- Closes the opening through which a drone's autopilot is lifted out, and carries the key switch.
- Datum: y aft, z up from the ground, in mm; everything is on the centreline.
- Opening in the shell: y 400 to 590. Its rim falls from z 326 to 312, and its corners have a radius of 9. At the rim the skin is 83 wide in front and 43 behind.
- Under it lies a sill, 1.3 below the outer skin, with a foam seal 4 wide and 1.5 thick. The free seal stands up to 0.7 below the outer skin. The sill's opening runs from y 418 to 570, 63 wide in front and 36 behind, and the seal lies round its edge.
- M3 threaded inserts in the sill at y 409 and 581, with faces 2.5 below the skin, in recesses 9.6 wide. The screws have 5.7 heads.
- Key switch at y 430: barrel 12, collar 16.
- Rain must stay out. Opened only for service.
- Quantity: 40 a year.

This is a small curved piece of skin with three bosses and a frame of ribs behind it, so it is sintered in PA12 and painted.

The skin is 1.2 mm thick. Near the screws its inner face presses the seal down by 0.5 mm, a third of its thickness. Two 9 mm bosses reach 2.5 mm deep and land on the inserts. The screws therefore pull against solid stops, and overtightening cannot bend the skin or crush the seal further. Each screw has a 3.4 mm hole and a seat sunk 0.5 mm, which gives the head a flat face on the curved skin.

A closed frame of ribs 2 mm thick and 20 mm deep behind the skin keeps the seal pressed, and so the rain out. The screws stand 172 mm apart, and between them the seal's two sides push up with about 36 N (2 x 152 x 4 mm at 0.03 N/mm²). That would bow the bare skin (1700 N/mm², about 650 mm⁴) by 2.4 mm, and most of the 0.5 mm squeeze would be lost in the middle. The frame's sides and the skin together have about 9000 mm⁴, which cuts that bow to about 0.2 mm and leaves about 0.3 mm of squeeze. The frame's ends carry the sides' load across to the screws. It stands at least 1 mm inside the sill's opening, and 3 mm at the rear, because the hatch moves about 2 mm aft when it is lifted square to its sloping skin.

The key switch needs more depth than the skin offers. Its boss is 22 mm wide and 4 mm deep, with a 12.2 mm hole for gluing in the barrel and a 1 mm recess for the collar.

A gap of 0.4 mm all round lets the hatch lift out.

CAD program (build123d, mm):

```python
"""Service hatch."""

import math
from bisect import bisect
from functools import cache
from build123d import *

BOND = 0.1  # glue line, of a toughened methacrylate that stays elastic
GAP = 0.4  # round hatches
POD = [
    (-462, 22, 246, 290, 268, 2, 2),
    (-456, 28, 240, 296, 268, 2, 2),
    (-440, 36, 232, 303, 267, 2, 2.1),
    (-390, 53, 213, 317, 258, 2.1, 2.4),
    (-300, 75, 191, 336, 244, 2.1, 2.8),
    (-200, 92, 172, 353, 231, 2.2, 3.2),
    (-100, 102, 158, 366, 221, 2.2, 3.5),
    (0, 106, 152, 375, 217, 2.2, 3.5),
    (80, 107, 150, 378, 215, 2.2, 3.5),
    (230, 106, 150, 360, 212, 2.2, 3.6),
    (330, 99, 150, 345, 213, 2.2, 3.5),
    (430, 81, 159, 335, 230, 2.1, 2.8),
    (500, 61, 190, 329, 254, 2.1, 2.3),
    (570, 38, 241, 323, 282, 2, 2),
    (630, 28, 259, 315, 287, 2, 2),
    (690, 25, 262, 312, 287, 2, 2),
    (780, 23, 264, 310, 287, 2, 2),
]
KEEL = 0.04  # slope of the belly from its middle, which is its draft
POD_WALL = 1.2
HATCH_RIM = ((400, 326), (590, 312))  # service hatch: y, z
HATCH_SCREWS_Y, KEY_SWITCH_Y = (409, 581), 430
RIB_H = 20  # depth of the frame of ribs behind the skin
RIBS_OUTSIDE = [(30.3, 419.3), (17.2, 567), (-17.2, 567), (-30.3, 419.3)]  # lifts out through the sill's opening: x, y
RIBS_INSIDE = [(28.1, 421.3), (15.4, 565), (-15.4, 565), (-28.1, 421.3)]
CORNER_R = 9  # routed corners of the shells
CUT = Mode.SUBTRACT
KEEP = Mode.INTERSECT
ON_FLOOR = (Align.CENTER, Align.CENTER, Align.MIN)


def rod(a, b, d):
    a, b = Vector(a), Vector(b)
    return Solid.make_cylinder(d / 2, (b - a).length, Plane(a, z_dir=b - a))


def outline(corners, radius=0):
    """A flat face through corners (u, v) or (u, v, radius)."""
    points, bends = [Vector(c[0], c[1]) for c in corners], []
    for k, (corner, p) in enumerate(zip(corners, points)):
        r = corner[2] if len(corner) > 2 else radius
        back, on = (points[k - 1] - p).normalized(), (points[(k + 1) % len(points)] - p).normalized()
        half = math.radians(back.get_angle(on)) / 2
        reach = r / math.tan(half)
        bends.append((p + back * reach, p + (back + on).normalized() * (r / math.sin(half) - r), p + on * reach) if r else (p,))
    edges = []
    for bend, following in zip(bends, bends[1:] + bends[:1]):
        if len(bend) == 3:
            edges.append(Edge.make_three_point_arc(*bend))
        if (following[0] - bend[-1]).length > 1e-6:
            edges.append(Edge.make_line(bend[-1], following[0]))
    face = Face(Wire(edges))
    return face if face.normal_at().Z > 0 else -face


def across(corners, x0=-200, x1=200, radius=0):
    """A side view (y, z) drawn across from x0 to x1."""
    return Solid.extrude(Plane.YZ.offset(x0) * outline(corners, radius), (x1 - x0, 0, 0))


def upright(corners, z0, z1, radius=0):
    """A plan view (x, y) drawn up from z0 to z1."""
    return Solid.extrude(Plane.XY.offset(z0) * outline(corners, radius), (0, 0, z1 - z0))


def eased(rows, s):
    """The row at s, on curves that pass through the given rows and never overshoot them."""
    k = min(max(bisect([r[0] for r in rows], s) - 1, 0), len(rows) - 2)
    step = rows[k + 1][0] - rows[k][0]
    t = (s - rows[k][0]) / step

    def slope(i, j):
        p, q = ((rows[n + 1][j] - rows[n][j]) / (rows[n + 1][0] - rows[n][0]) for n in (max(i - 1, 0), min(i, len(rows) - 2)))
        return step * 2 * p * q / (p + q) if p * q > 0 else 0

    return [(1 - t) ** 2 * ((1 + 2 * t) * rows[k][j] + t * slope(k, j)) + t * t * ((3 - 2 * t) * rows[k + 1][j] + (t - 1) * slope(k + 1, j)) for j in range(1, len(rows[0]))]


def hull_skin(rows, y, turn):
    half, low, high, mid, above, below = eased(rows, y)
    c, s = math.cos(math.radians(turn)), math.sin(math.radians(turn))
    power, depth = (above, high - mid) if s > 0 else (below, mid - low)
    r = (abs(c) ** power + abs(s) ** power) ** (-1 / power)
    vee = KEEL * (below - 2) * min(s, 0) ** 2 * (math.hypot(half * r * c, 10) - 10)
    return Vector(half * r * c, y, mid + depth * r * s + vee)


def hull_normal(rows, y, turn):
    return (hull_skin(rows, y + 0.5, turn) - hull_skin(rows, y - 0.5, turn)).cross(hull_skin(rows, y, turn + 0.5) - hull_skin(rows, y, turn - 0.5)).normalized()


def hull_point(rows, y, turn, inset=0):
    """The point at y that lies inset under the skin; turn is 0 at the left side and 90 on top."""
    normal = hull_normal(rows, y, turn)
    flat = Vector(normal.X, 0, normal.Z)
    return hull_skin(rows, y, turn) - flat * (inset / flat.length ** 2)


TURNS = [-135 + 10 * k for k in range(36)]


def ring(points):
    return Wire([Edge.make_spline(points, periodic=True, parameters=list(range(len(points) + 1)))])


def hull(rows, inset=0, y0=None, y1=None, step=10):
    """A smooth body along y, lofted through sections at even steps along its side."""
    y0, y1 = rows[0][0] if y0 is None else y0, rows[-1][0] if y1 is None else y1
    fine = [y0 + (y1 - y0) * k / 300 for k in range(301)]
    run = [0]
    for a, b in zip(fine, fine[1:]):
        run.append(run[-1] + math.hypot(b - a, eased(rows, b)[0] - eased(rows, a)[0]))
    count = max(round(run[-1] / step), 4)
    stations = [fine[min(bisect(run, run[-1] * k / count - 1e-6), 300)] for k in range(count + 1)]
    return Solid.make_loft([ring([hull_point(rows, y, turn, inset) for turn in TURNS]) for y in stations])


@cache
def pod(inset, y0, y1):
    return hull(POD, inset, y0, y1, 7 if y0 < -440 else 22)


def on_pod(y, turn, toward=1):
    """A place on the skin: z points out, y forward (-1) or aft (1)."""
    normal = hull_normal(POD, y, turn)
    return Plane(hull_skin(POD, y, turn), x_dir=Vector(0, toward, 0).cross(normal), z_dir=normal).location


def station(rows, x):
    """The row at x, on straight lines through the two given rows."""
    a, b = rows
    return [u + (v - u) * (x - a[0]) / (b[0] - a[0]) for u, v in zip(a[1:], b[1:])]


def each(places, *within):
    return [place * inner for place in places for inner in within]


def hatch_rim(y):
    return station(HATCH_RIM, y)[0]


HATCH_SCREWS = [on_pod(y, 90) for y in HATCH_SCREWS_Y]
KEY_SWITCH_AT = on_pod(KEY_SWITCH_Y, 90)


def hatch_panel(zone, y0, y1, bosses):
    """A piece of the pod's skin inside zone, with bosses behind it."""
    with BuildPart() as room:
        add(pod(POD_WALL, y0 - 12, y1 + 12))
        add(bosses, mode=CUT)
    with BuildPart() as skin:
        add(pod(0, y0 - 8, y1 + 8))
        add(zone, mode=KEEP)
        add(room.part, mode=CUT)
    return skin.part


y0, y1 = HATCH_RIM[0][0] + GAP, HATCH_RIM[1][0] - GAP
zone = across([(y0, hatch_rim(y0) + GAP, CORNER_R), (y1, hatch_rim(y1) + GAP, CORNER_R), (y1, 400), (y0, 400)])
bosses = [place * rod((0, 0, -2.5), (0, 0, 5), 9) for place in HATCH_SCREWS] + [KEY_SWITCH_AT * rod((0, 0, -4), (0, 0, 5), 22)]
with BuildPart() as ribs:  # a closed frame that keeps the skin from bowing between its screws
    add(upright(RIBS_OUTSIDE, 280, 400, 6))
    add(upright(RIBS_INSIDE, 280, 400, 4), mode=CUT)
    add(pod(POD_WALL / 2, y0 - 8, y1 + 8), mode=KEEP)  # rooted in the skin
    add(Pos(0, 0, -RIB_H) * pod(POD_WALL, y0 - 12, y1 + 12), mode=CUT)
with BuildPart() as hatch:
    add(hatch_panel(zone, y0, y1, bosses))
    add(ribs.part)
    with Locations(*each(HATCH_SCREWS, Pos(0, 0, -0.5))):
        Cylinder(3.2, 3, align=ON_FLOOR, mode=CUT)
        Cylinder(1.7, 10, mode=CUT)
    with Locations(KEY_SWITCH_AT * Pos(0, 0, -1)):
        Cylinder(8.2, 3, align=ON_FLOOR, mode=CUT)
        Cylinder(6 + BOND, 12, mode=CUT)

result = hatch.part
```
